At the foot of each lamp in a UV-C tower, this seat centres a fragile quartz sleeve and carries the tube-shaped reflector around it.

Measured from the reflector's axis and the base plate's top:
- Plate: 10 mm thick, with holes for two M4 screws from below at x = −18, y = ±21.
- Reflector: bore 68 mm, held by one M3 screw from the rear (−x) at 7 mm height.
- Sleeve: 38 mm across, its axis at x = 8. Its end stands at 8 mm height on a plastic locator, 38.6 mm across.
- The sleeve is lowered blind from 1.1 m above and mustn't strike a sharp edge.
- An O-ring of 38 × 2.5 mm holds it without rattle; dry, it must pull out with less than 70 N.
- Height limit: 60 mm, where the reflector's window starts.
- UV-C and warmth.
- 1,920 needed a year.

Two round fits lie 8 mm apart, so the seat is turned from 6061 on two centres. Metal gives the screws lasting threads and isn't harmed by UV-C.

Outside it is 67.7 mm across, 0.3 mm under the reflector's bore. It is 20 mm high, room for locator, ring and funnel one above the other.

The sleeve's bore is 39 mm, which leaves 0.5 mm all round so that quartz doesn't rub on metal. The O-ring's groove is 42.4 mm across, or 2.2 mm deep around the sleeve. That squeezes the 2.5 mm cord by 12%. With soft silicone I expect a pull of 25 to 55 N, to be tested. The groove's middle is at 11.5 mm, just above the sleeve's end.

The top 6 mm open into a funnel, 5 mm wider all round, which catches the lowered sleeve up to 5.5 mm off its axis. The reflector lets it stray 7 mm to the front, and there it meets the seat's rim. A 1 mm outer chamfer would leave that rim only 0.35 mm wide, a sharp edge that can chip the quartz. So the outer chamfer is 0.3 mm, which leaves a rim of 1.05 mm, and the funnel's upper edge is rounded to a 0.5 mm radius. The M4 and M3 threads sit in the thick rear, away from the bore.

The model, in build123d:

```python
"""Sleeve seat."""

from build123d import *

EDGE_BREAK, MOUTH_ROUND = 0.3, 0.5  # they leave a blunt rim at the front, where the sleeve can miss the funnel
LAMP_AHEAD = 8  # lamp and sleeve stand ahead of the reflector's axis, so that mirrored rays pass beside the lamp: 62% of the light leaves the window
SLEEVE_D = 38
SEAT_D, SEAT_BORE, SEAT_H, SEAT_MOUTH = 67.7, SLEEVE_D + 1, 20, (5, 6)  # a funnel leads the sleeve in
SEAT_SCREWS, SEAT_THREAD, SEAT_CROSS = [(-18, -21), (-18, 21)], 11, 7
GROOVE_D, GROOVE_W, GROOVE_Z = SLEEVE_D + 4.4, 3.15, 11.5  # the O-ring, squeezed 12%, lets a dry sleeve go with 25 to 55 N
UP = (Align.CENTER, Align.CENTER, Align.MIN)
DOWN = (Align.CENTER, Align.CENTER, Align.MAX)


def seat_ring(height):
    """A spigot for the reflector, with the sleeve's bore ahead of its axis."""
    with BuildPart() as ring:
        Cylinder(SEAT_D / 2, height, align=UP)
        chamfer(ring.edges().sort_by(Axis.Z)[-1], EDGE_BREAK)
        with Locations((LAMP_AHEAD, 0)):
            Hole(SEAT_BORE / 2)
    return ring.part


with BuildPart() as seat:
    add(seat_ring(SEAT_H))
    with Locations((LAMP_AHEAD, 0, SEAT_H)):
        Cone(SEAT_BORE / 2, SEAT_BORE / 2 + SEAT_MOUTH[0], SEAT_MOUTH[1], align=DOWN, mode=Mode.SUBTRACT)
    fillet(seat.edges().group_by(Axis.Z)[-1].sort_by(SortBy.LENGTH)[0], MOUTH_ROUND)  # the funnel's upper edge
    with Locations((LAMP_AHEAD, 0, GROOVE_Z)):
        Cylinder(GROOVE_D / 2, GROOVE_W, mode=Mode.SUBTRACT)
    with Locations(*SEAT_SCREWS):
        Cylinder(4 / 2, SEAT_THREAD, align=UP, mode=Mode.SUBTRACT)
    with Locations(Plane((-SEAT_D / 2, 0, SEAT_CROSS), z_dir=(1, 0, 0))):
        Cylinder(3 / 2, SEAT_THREAD, align=UP, mode=Mode.SUBTRACT)

result = seat.part
```
